Turning a knob raises and lowers the platen of a wafer prober on three posts. In the top of each post a steel screw, M10x0.75, turns in a fixed nut. Please design that nut.

Measure from the post's top face. The post is stainless steel with a 14 mm bore, 19 mm deep, that ends on a shoulder round an 11 mm hole. The screw comes from above. With the platen at its lowest, the screw's 13 mm collar dips 2 mm into the bore. With the platen at its highest, the screw's tip is 16 mm below the top face.

The nut carries about 45 N downward: 18 N from the probe card holder and an estimated 27 N of platen. The platen's travel ends on stops. A knob forced against them with 1 Nm loads the nut with about 1 kN, downward at the upper stop and upward at the lower one. The nut may not turn or creep. The screw is turned by hand, over up to 13 mm of travel with levelling, and must run smoothly for years with little grease.

Yearly need: 450.

A steel screw running directly in a stainless post could seize, so the thread gets a bronze bush of its own, turned from CuSn12 bar, and tapped M10x0.75 after it is pressed into the post.

It is 14.04 mm across for a 0.04 mm press in the post's bore. The weight pushes it onto the shoulder below, so in normal use the press only has to stop it from turning. At the lower stop the press must also hold the nut down against 1 kN. The thin bronze wall yields at about 50 MPa of pressure from the press, and with a friction of 0.1 that grips with 0.1 x 50 x π x 14 x 15.2 = 3300 N, which is enough. The press also narrows the bore by 0.03 to 0.04 mm. A 6H/6g thread of this pitch may have only 0.022 mm of play, so a thread cut beforehand could bind; that is why the tap comes last. Chamfers of 0.4 mm lead it in and start the screw.

The length is 16 mm. Standing on the shoulder, the nut ends 3 mm below the post's top and stays 1 mm clear of the screw's collar at its lowest. At the highest position 13 mm of thread is still engaged, about 17 turns. Each turn bears on roughly π x 9.6 x 0.41 = 12 mm², so 45 N makes 45 / (17 x 12) = 0.2 MPa. Wear at that pressure will be slow. The 1 kN at a stop makes 5 MPa for a moment, which the bronze bears.

The part in build123d (millimetres):

```python
"""Post nut. z = 0 is its lower face, which stands on the shoulder 19 mm below the post's top; z points up. POST_NUT_Z gives its ends above the floor."""

from build123d import *

PRESS = 0.04
POST_NUT_D = 14
POST_NUT_Z = (215, 231)
LIFT_THREAD = 10


def corners(u0, u1, v0, v1):
    return [(u0, v0), (u1, v0), (u1, v1), (u0, v1)]


def turned(profile, mode=Mode.ADD, at=(0, 0)):
    """Revolves a profile of (diameter, z) about an upright axis."""
    with BuildSketch(Plane.XZ) as half:
        Polygon(*[(d / 2, z) for d, z in profile], align=None)
    revolve(Pos(*at) * half.sketch, Axis((*at, 0), (0, 0, 1)), mode=mode)


bore = LIFT_THREAD
seat = POST_NUT_D
length = POST_NUT_Z[1] - POST_NUT_Z[0]

with BuildPart() as bush:
    turned(corners(bore, seat + PRESS, 0, length))
    chamfer(bush.edges().filter_by(GeomType.CIRCLE), 0.4)

result = bush.part
```
